Pairs of this part grip a 25 mm carbon tube between two flat plates 30 mm apart, with the tube midway. They hold a drone's arms at the hub and its legs on the arms, 480 halves a year in all. The plates have 3.4 mm holes for M3 bolts, 17 mm either side of the tube's axis, and offer 10 mm of solid bearing along the tube.

At some places a half must also fix the tube's position and roll, using a 2.1 mm hole in the tube's wall on the line nearest the plate. The worst load is a hard landing, which pushes the tube toward one plate with 1,250 N. The tube's wall is only 1 mm thick, so the grip has to be even.

The same 30 mm gap at hub and legs allows one part everywhere, and 480 a year suits milling from 6061 with the split face, seat and holes in one set-up. The seat has the tube's own 12.5 mm radius, so it bears all round. Each half stops 0.25 mm short of the tube's axis; the 0.5 mm gap between the two lets the bolts squeeze the tube before the halves meet.

The block is 40 mm across and 6 mm along the tube. At 1,250 N the pressure on the tube is 1,250 / (25 × 6) = 8.3 MPa. Only 2.5 mm of metal lies over the tube's crown, but the plate backs it there.

Every half has a 2 mm hole through the crown. Where position matters, a spring pin goes through it into the tube; elsewhere it stays empty, and all halves remain alike.

The model, in build123d:

```python
"""Clamp half. The tube runs along x; the half lies above it."""

from build123d import *

M3_CLOSE = 3.2
TUBE_D = 25
PIN_D = 2
CLAMP_SPAN, CLAMP_HALF, CLAMP_T = 40, 15, 6
CLAMP_GAP = 0.5
CLAMP_BOLTS = 34
UP = (Align.CENTER, Align.CENTER, Align.MIN)
CUT = Mode.SUBTRACT

with BuildPart() as clamp:
    with BuildSketch(Plane.YZ):
        with Locations((0, CLAMP_GAP / 2)):
            Rectangle(CLAMP_SPAN, CLAMP_HALF - CLAMP_GAP / 2, align=(Align.CENTER, Align.MIN))
        Circle(TUBE_D / 2, mode=CUT)
    extrude(amount=CLAMP_T / 2, both=True)
    fillet(clamp.edges().filter_by(Axis.Z), 2)
    with GridLocations(0, CLAMP_BOLTS, 1, 2):
        Cylinder(M3_CLOSE / 2, 2 * CLAMP_HALF, align=UP, mode=CUT)
    Cylinder(PIN_D / 2, CLAMP_HALF, align=UP, mode=CUT)

result = clamp.part
```
